A PTFE film in our photoresist pump has oil below it and resist above. When the pump's head is removed for cleaning, the oil must stay in. I want a ring that clamps the film's rim for good and also locates the head.

Heights are from the film's upper face.

- Below: the film, Ø102, lies in a Ø103 recess of the steel body. Eight M2.5 threads, evenly spaced on Ø95, open under matching holes in the film. An O-ring of 1.5 mm cord, in a groove of the body from Ø86.5 to Ø90.5, seals the oil against the film's underside; the ring must cover it and press the film onto it.
- Above: the head's flange, Ø100, sits 3 mm up. Its Ø85.88 spigot must be centred.
- Inside: an O-ring of 2 mm cord lies on the film in the lowest 1.55 mm, round the spigot's foot. Resist at up to 8.6 bar pushes it outward, and the ring has to back it.

Resist and NMP drip here whenever the head is off. 600 rings a year.

The ring has three working faces: the underside grips the film and presses it onto the oil's O-ring, the bore centres the head and backs its O-ring, and the top is the head's seat.

The Ø86 bore leaves a film rim 8 mm wide to clamp and gives the spigot 0.12 mm of play. The O-ring takes the lowest 1.55 mm of the bore and the spigot runs in the rest. A 0.4 mm chamfer on top leads it in. The outside is Ø102.88, to drop into the recess.

Eight countersunk M2.5 screws hold it. Their heads end 0.15 mm below the top, so the flange meets flat metal, and half of the 3 mm thickness remains under each countersink.

Taking 8.6 bar over the whole bore, the hoop pull is 0.86 x 43 x 3 = 111 N. Beside a screw hole 14 mm² is left, so 8 MPa.

It is turned from hollow 316L bar, which withstands the drips. Bore, rim and underside are cut in one chucking, so they run true.

CAD program (FreeCAD, mm):

```python
"""Diaphragm retainer. It bears on the diaphragm's rim alone, 8 wide, and its screws pass through the film. It keeps the oil in while the head is off, and centres the head."""

import math

import FreeCAD as App
import Part
from FreeCAD import Vector

M2_5 = (2.5, 0.45)
CLEAR = {M2_5: 2.9}
REGISTER_D = 103
RETAINER_T, RETAINER_BORE, RETAINER_CIRCLE, COUNTERSINK_D = 3, 86, 95, 5.9
FIT = 0.06  # gap all round between the ring and its recess, so 0.12 on the diameter


def circle(d, count, start=0):
    angles = [math.radians(start + i * 360 / count) for i in range(count)]
    return [Vector(d / 2 * math.cos(a), d / 2 * math.sin(a), 0) for a in angles]


RETAINER_SCREWS = circle(RETAINER_CIRCLE, 8, 22.5)


def profile(*corners):
    """Half section of a round piece, from its (radius, z) corners."""
    points = [Vector(r, 0, z) for r, z in corners]
    return Part.Face(Part.makePolygon(points + points[:1]))


r, bore = REGISTER_D / 2 - FIT, RETAINER_BORE / 2
section = profile((bore, 0.2), (bore + 0.2, 0), (r - 0.5, 0), (r, 0.5), (r, RETAINER_T), (bore + 0.4, RETAINER_T), (bore, RETAINER_T - 0.4))
part = section.revolve(Vector(0, 0, 0), Vector(0, 0, 1), 360)

# 90 degree countersink: as deep to its tip as its radius
sink = COUNTERSINK_D / 2
hole = Part.makeCylinder(CLEAR[M2_5] / 2, RETAINER_T + 1, Vector(0, 0, -1))
hole = hole.fuse(Part.makeCone(0, sink, sink, Vector(0, 0, RETAINER_T - sink)))
part = part.cut([hole.translated(p) for p in RETAINER_SCREWS])

result = part.removeSplitter()
Part.show(result)
```
